In a sputter coater a motor outside the chamber swings a shutter blade inside. Design the shaft between them.

Heights are from the mouth of the port in the chamber's lid, outward positive.

- Guide: 6 mm bore from −9 to +44, with an O-ring just below it. The port ends at −52; a 5 mm DIN 6799 clip, 0.7 thick, must stop the shaft there from being drawn out.
- A sleeve above the guide is held by an M4 set screw at +48.
- The motor's shaft ends at +82. A coupling bored 6 mm joins both, with an M4 set screw at +77.5.
- The blade's hub has an M4 set screw whose tip reaches to 2 mm from the axis. Users set it anywhere from −172.5 to −114.5; a loosened hub must not drop off.
- All set screws lie on one side.
- Torque 0.8 N·m, 2 N·m if jammed. High vacuum below the seal.
- 120 a year.

An O-ring seals on this shaft while it turns, so it needs a smooth round surface: 304 rod, ground centreless to 5.95 mm, which leaves 0.05 mm in the guide. It is 266.5 mm long, from −185 to +81.5, just short of the motor's shaft.

Set screws on a round shaft slip and raise burrs that would tear the O-ring. So there are two flats, both on the same side. The upper one runs from +45 to the end and serves sleeve and coupling.

The lower flat is 62 mm long, the 58 mm of setting plus the screw's 4 mm. Both its ends are closed: a hub whose screw is only slackened meets the end and stays on the shaft.

The clip's groove is 0.8 mm wide and leaves 5 mm of diameter, the weakest place. A jammed blade gives 16 × 2,000 / (π × 5³) = 81 MPa there, which 304 bears.

Square edges would cut the O-ring when the shaft is pushed through: the squeezed ring stands about 0.4 mm in its way. So both ends of the shaft and both ends of the lower flat have a 0.5 mm chamfer, which starts clear of the ring. Under the flat's chamfers almost 0.5 mm of square wall is left, and the hub's screw still meets it.

The groove's edges have a 0.1 mm bevel; these and all other edges are polished round. The shaft goes in from the motor's side, lower end first, so the upper flat never passes the ring.

The part in build123d (millimetres):

```python
"""Shutter shaft."""

from build123d import *

BLADE_RISE = 28  # How far above BLADE_LOW the blade can be set
SHUTTER_END = 79
BLADE_LOW = 109
FEED_TOP = 264
MOTOR_FACE = 364
FEED_LONG = 52
SHAFT_D = 6
SHAFT_PLAY = 0.05
SHAFT_R = (SHAFT_D - SHAFT_PLAY) / 2
LEAD = 0.5  # Chamfers that lead the shaft through its O-ring
EDGE = 0.1  # Bevel of the clip groove; the flats' long edges are only polished round
SLEEVE_SCREW = 48
BLADE_T = 1
HUB_SCREW_Z = 11.5
HUB_FLAT = 2
MIDDLE = [(0, 0)]
CUT = Mode.SUBTRACT


def pad(wide, high, z0, z1, points=MIDDLE, r=0, on=Plane.XY, mode=Mode.ADD):
    with BuildSketch(on.offset(z0)) as sketch:
        with Locations(*points):
            RectangleRounded(wide, high, r) if r else Rectangle(wide, high)
    extrude(sketch.sketch, z1 - z0, dir=on.z_dir, mode=mode)


def block(x0, x1, y0, y1, z0, z1, r=0, mode=Mode.ADD):
    pad(x1 - x0, y1 - y0, z0, z1, [((x0 + x1) / 2, (y0 + y1) / 2)], r, mode=mode)


def turned(profile, on=Plane.XY, mode=Mode.ADD):
    """Revolves corners (radius, height) about the plane's z."""
    with BuildSketch(Plane(on.origin, on.x_dir, -on.y_dir)) as sketch:
        Polygon(*profile, align=None)
    revolve(sketch.sketch, Axis(on.origin, on.z_dir), mode=mode)


def feed_shaft(low, top, clip):
    """Ground rod with chamfered ends, a clip groove under the port and a flat for the sleeve's set screw."""
    turned([(0, low), (SHAFT_R - LEAD, low), (SHAFT_R, low + LEAD), (SHAFT_R, top - LEAD), (SHAFT_R - LEAD, top), (0, top)])
    mouth = SHAFT_R - EDGE  # From here the groove widens at 45 degrees
    turned([(2.5, -clip - 0.85), (mouth, -clip - 0.85), (mouth + 1, -clip - 1.85), (mouth + 1, -clip + 0.95), (mouth, -clip - 0.05), (2.5, -clip - 0.05)], mode=CUT)
    block(2.5, 4, -3, 3, SLEEVE_SCREW - 3, top, mode=CUT)


def hub_flat(low, top):
    """The flat for the set screw of a hub that stands between two heights; its ends keep a loosened hub on the shaft."""
    low, top, neck = low + HUB_SCREW_Z - 2, top + HUB_SCREW_Z + 2, SHAFT_R - LEAD
    with BuildPart() as flat:
        block(HUB_FLAT, 4, -3, 3, low - 1, top + 1)
        for end, way in ((low, -1), (top, 1)):  # A cone at each end leaves the wall for the screw, and chamfers its edge
            turned([(0, end), (neck, end), (neck + 2, end + 2 * way), (0, end + 2 * way)], mode=CUT)
    add(flat.part, mode=CUT)


with BuildPart() as part:
    feed_shaft(SHUTTER_END - FEED_TOP, MOTOR_FACE - FEED_TOP - 18.5, FEED_LONG)
    hub_flat(SHUTTER_END + BLADE_T - FEED_TOP, BLADE_LOW + BLADE_RISE + BLADE_T - FEED_TOP)

result = part.part
```
